A spring-driven crank in our switch is stopped at each end of its throw by a rubber buffer. The crank alone is 9.8 mm thick and bites into too little rubber. Design an addition to its front face that spreads the blow.

The datum is the crank pin's axis, 140 mm from the crank's shaft. At rest, a buffer 54 mm in diameter has its axis 56 mm to one side of the pin, square to the arm; at the other end of the throw it is the same on the other side. The crank's lugs reach 33.5 mm to each side and are cupped 4.5 mm deep round the buffers.

The pin has a 22 mm collar in front of the crank. From 13 mm below the pin, toward the shaft, a 45 mm spring swings by up to 24°. Its nearest point is 6 mm in front of the crank. The spring's eye on the pin starts at 20.7 mm.

Each stop takes 13 J in 4.5 mm, about 2.9 kN on average. The crank is 16MnCr5, case-hardened after welding. 800 a year.

More rubber has to share the blow, and the simplest way is to make the lugs thicker where they strike. A 10 mm plate, laser-cut from the crank's own 16MnCr5, is welded on and case-hardened with it.

Its two lugs repeat the crank's: 33.5 mm to each side, 38 mm high, and cut to the buffer's 54 mm diameter. The cups are about 28 mm wide. On 19.8 mm of thickness the rubber sees 2,900 / (28 x 19.8) = 5.2 MPa, against 10.6 MPa on the crank alone.

A 10 mm plate reaches into the spring's path, which starts 6 mm in front of the crank. Its lower edge is therefore cut back to 4 mm below the pin's axis, and only the lugs run on to 19 mm, either side of the swinging spring.

The 22.4 mm hole for the pin's collar breaks through that edge, so the plate sits over the collar like a saddle.

The part in CadQuery (millimetres):

```python
"""Striker plate. It doubles the crank's lugs, and is cut back where the spring swings.

The origin is the axis of the crank's shaft, on the crank's front face; the pin's axis is at y = 140, and z points to the front.
"""

import cadquery as cq

PLAY = 0.2
CRANK_PLATE = 10
OUTPUT_R = 140
CRANK_COLLAR_D = 22
BUFFER_D = 54
BUFFER_CUP, CRANK_LUG_H = 4.5, 19  # how far the crank's lugs wrap round the buffers, which take the last 13 J in 4.5 of their 17 mm of rubber
LATCH_REACH = 56
CRANK_LUG = LATCH_REACH - BUFFER_D / 2 + BUFFER_CUP


def both(point):
    return [point, (-point[0], point[1])]


def mirrored(points):
    """The right half of an outline, completed by its left half."""
    return [*points, *[(-x, y) for x, y in reversed(points)]]


corners = mirrored(
    [
        (20, OUTPUT_R - 4),
        (25, OUTPUT_R - CRANK_LUG_H),
        (CRANK_LUG, OUTPUT_R - CRANK_LUG_H),
        (CRANK_LUG, OUTPUT_R + CRANK_LUG_H),
        (12, OUTPUT_R + CRANK_LUG_H + 2),
    ]
)

# A plate that ends at the output pin, with a lug for each buffer
outline = cq.Sketch().polygon([*corners, corners[0]]).vertices(">Y").fillet(12).reset()
plate = cq.Workplane("XY").placeSketch(outline).extrude(CRANK_PLATE)
plate = plate.edges("|Z").filter(lambda e: abs(e.Center().y - (OUTPUT_R - 4)) < 0.1).fillet(3)
plate = plate.edges("|Z").filter(lambda e: abs(e.Center().x) > 24).fillet(2)

# The lugs are cupped round the buffers
buffers = (
    cq.Workplane("XY")
    .pushPoints(both((LATCH_REACH, OUTPUT_R)))
    .circle(BUFFER_D / 2)
    .extrude(CRANK_PLATE)
)
plate = (
    plate.cut(buffers)
    .edges("|Z")
    .filter(lambda e: abs(e.Center().x) > CRANK_LUG - 0.1 and abs(e.Center().y - OUTPUT_R) < 16)
    .fillet(3)
)

# The crank's collar
collar = (
    cq.Workplane("XY")
    .center(0, OUTPUT_R)
    .circle((CRANK_COLLAR_D + 2 * PLAY) / 2)
    .extrude(CRANK_PLATE)
)
result = (
    plate.cut(collar)
    .edges("|Z")
    .filter(lambda e: abs(e.Center().x) < 12 and e.Center().y < OUTPUT_R - 3)
    .fillet(2)
)
```
